The driven wheel of a 10 t indoor cart needs its running surface, 120 a year. The wheel's steel rim is 360 mm in diameter and 160 wide, with two grooves around it, 12 mm wide and 2 deep, 35 mm either side of the middle. The axle runs 200 mm above a concrete floor, in a body opening 420 mm wide. The wheel carries up to 50 kN and drives with up to 1,550 N m. It isn't steered, but it scrubs when the loaded cart turns on the spot. Dust and dripping oil are usual.

Rim and axle height leave 20 mm for the tread, so the material has to do the work. Plain rubber this thin would be squeezed too far at 50 kN. Cast polyurethane of 95 Shore A should give by less than a tenth, by an estimate that still has to be tested, and it stands up to oil and scrubbing.

It is moulded straight on to the rim and bonded there. Drive loads the bond mainly over the patch that touches the floor, about 50 × 140 mm: 1,550/0.18 = 8.6 kN over 0.007 m² is 1.2 MPa. A sound bond on blasted and primed steel holds several times that. Scrubbing is harsher: when the cart turns on the spot, the floor drags the tread's two edges opposite ways along the rim. At a friction of 0.6 that is about 0.6 × 50 = 30 kN over the same patch, or 4.3 MPa, still under half of the 10 MPa or so that a sound bond holds. Against side force, as in a curve, the polyurethane that fills both grooves keys the tread as well.

The tread covers the full 160 mm to spread the load. Its outer edges are rounded R10, since a sharp edge would tear first when the wheel scrubs. At 400 mm diameter it keeps 10 mm to each side of the opening.

The part in build123d (millimetres):

```python
"""Drive tread."""

from build123d import *

SIDES = (1, -1)
DRIVE_R = 200
DRIVE_HALF = 80
TREAD_T, TREAD_EDGE_R = 20, 10
DRIVE_HUB_FACE = 26
DRIVE_HUB_BACK = -75
RIM_GROOVE_W, RIM_GROOVE_DEPTH, RIM_GROOVE_Z = 12, 2, 35  # two grooves key the tread against side forces


def outline(points):
    """A polygon; a third number rounds that corner."""
    if sum(a[0] * b[1] - b[0] * a[1] for a, b in zip(points, [*points[1:], points[0]])) < 0:
        points = points[::-1]
    with BuildSketch() as shape:
        Polygon(*[p[:2] for p in points], align=None)
        for x, y, radius in (p for p in points if len(p) == 3):
            fillet(shape.vertices().sort_by_distance((x, y, 0))[0], radius)
    return shape.sketch


def rim_outside(radius, half):
    """The machined rim under the tread, from the wheel's face to its back."""
    groove = lambda z: [(radius, z + RIM_GROOVE_W / 2), *((radius - RIM_GROOVE_DEPTH, z + s * RIM_GROOVE_W / 2) for s in SIDES), (radius, z - RIM_GROOVE_W / 2)]
    return [(radius, half), *groove(RIM_GROOVE_Z), *groove(-RIM_GROOVE_Z), (radius, -half)]


DRIVE_CORE = (DRIVE_R - TREAD_T, DRIVE_HALF, DRIVE_HUB_FACE, DRIVE_HUB_BACK)
size = DRIVE_CORE

radius, half = size[:2]
with BuildPart() as band:
    section = [*rim_outside(radius, half), (radius + TREAD_T, -half, TREAD_EDGE_R), (radius + TREAD_T, half, TREAD_EDGE_R)]
    revolve(Plane.XZ * outline(section), Axis.Z)

result = band.part
```
